Air from the blower of a robot vacuum has to leave through slots in its outer wall, without leaking into the body or passing on the blower's hum. In mm, from the root of a level spout 20.8 wide and 16.4 high outside, 6 long and centred 52.5 above the floor, the way is 122 long to the wall's inside, of radius about 172.6, which it meets 50° off square; the slots there, cut straight toward the robot's side and so 36° off square, reach 24 to the front of that point and 14 to the rear, 1.7 high at 4.2 pitch, centred 19.5 to 57.3 above the floor. There is room between heights 21.4 and 64, but another duct, 41.8 high, crosses beneath in the first 80; a foam pad of 41 × 37 × 4 goes in the mouth. One per robot makes 200,000 yearly.

A soft duct seals at both ends without clamps and carries less vibration than a rigid one, so it is moulded in TPE with walls of about 1.8 mm.

At the blower its opening is 20.4 × 16 mm, 0.2 mm tight on each side of the spout, so it stretches on. At the other end the rim follows the wall's curve and reaches 1 mm into it, or 1.6 mm along the duct, so it presses on it. A soft moulding of this length varies by about 0.5 mm either way: with a reach of only 0.15 mm, or 0.23 mm along the duct, a short one would end 0.3 mm off the wall and leak into the body. As it is, a short one still presses by 1.1 mm.

For 90 mm the duct stays shallow and passes over its neighbour. Then it drops almost to the floor and spreads toward the front into a bell, which takes the foam. The slanting cut makes the mouth wide enough for the slots' full length.

The lowest slot lies under the available room and stays outside. Eight whole slots remain, and even seen at a slant they give about 31 × 1.7 × 8 = 420 mm², against 320 mm² at the duct's entrance.

The passage widens all the way, so one core draws out through the bell.

CAD program (CadQuery, mm):

```python
"""Exhaust duct. The origin is the centre of the spout's root, 52.5 above the floor; x points up, y to the front and z along the duct."""

import math
import cadquery as cq

WALL = 2.4  # shell and chassis
HEAVY = 3.4  # roof, floor, and the wells of bin and battery
THIN = 1.8  # covers, cases and ducts
DRAFT = 1.0
DEEP_DRAFT = 0.6  # tall ribs and walls that are drafted on both faces
BODY_R = 175.5
SKIRT_Z = 11
DOME_Z = 81
FLOOR_Z, FLOOR_R = 18, 172.5
DECK = FLOOR_Z + HEAVY
FAN_OUTLET = (-18, -131, 52.5)
EXHAUST_SIZE, EXHAUST_END, BELL, BELL_SPREAD = (24, 19.6), 217.5, (90, 104, 150), 9  # along the duct: where its bell begins, reaches the floor, and ends


def sin(angle):
    return math.sin(math.radians(angle))


def cos(angle):
    return math.cos(math.radians(angle))


def tan(angle):
    return math.tan(math.radians(angle))


def polar(r, angle, about=(0, 0)):
    return about[0] + r * cos(angle), about[1] + r * sin(angle)


def rect(x0, x1, y0, y1, r, grow=0):
    x0, x1, y0, y1 = x0 - grow, x1 + grow, y0 - grow, y1 + grow
    return cq.Sketch().polygon([(x0, y0), (x1, y0), (x1, y1), (x0, y1), (x0, y0)]).vertices().fillet(r).reset()


def post(at, d, z0, z1, draft=DRAFT):
    """A round post from z0 to z1, which narrows toward z1 by the draft."""
    high = z1 - z0
    return cq.Solid.makeCone(d / 2, d / 2 - high * tan(draft), high, cq.Vector(*at, z0))


EXHAUST_TO = polar(FLOOR_R, EXHAUST_END)
EXHAUST_PLACE = cq.Location(
    cq.Plane(
        origin=FAN_OUTLET,
        xDir=(0, 0, 1),
        normal=(EXHAUST_TO[0] - FAN_OUTLET[0], EXHAUST_TO[1] - FAN_OUTLET[1], 0),
    )
)


def exhaust_body(wall=0.0):
    (wide, high), sections = EXHAUST_SIZE, []
    bell_low = FAN_OUTLET[2] - DECK - BELL[2] * tan(DEEP_DRAFT)
    for along, low, spread in ((0, high / 2, 0), (BELL[0], high / 2, 0), (BELL[1], bell_low, 0), (BELL[2], bell_low, BELL_SPREAD)):
        at = along + wall / 2 if along else 0
        section = rect(-low, high / 2, -wide / 2, wide / 2 + spread, 5 - wall, at * tan(DEEP_DRAFT) - wall)
        sections.append(section.moved(cq.Location(cq.Vector(0, 0, at))))
    return cq.Workplane("XY").placeSketch(*sections).loft(ruled=True)


def within_shell():
    shell = post((0, 0), 2 * (BODY_R - WALL + 1), SKIRT_Z, DOME_Z)
    return cq.Workplane(obj=shell.moved(EXHAUST_PLACE.inverse))


result = (
    exhaust_body()
    .cut(exhaust_body(THIN))
    .intersect(within_shell())  # its rim reaches 1 into the shell's wall, so that a short moulding still presses on it
)
```
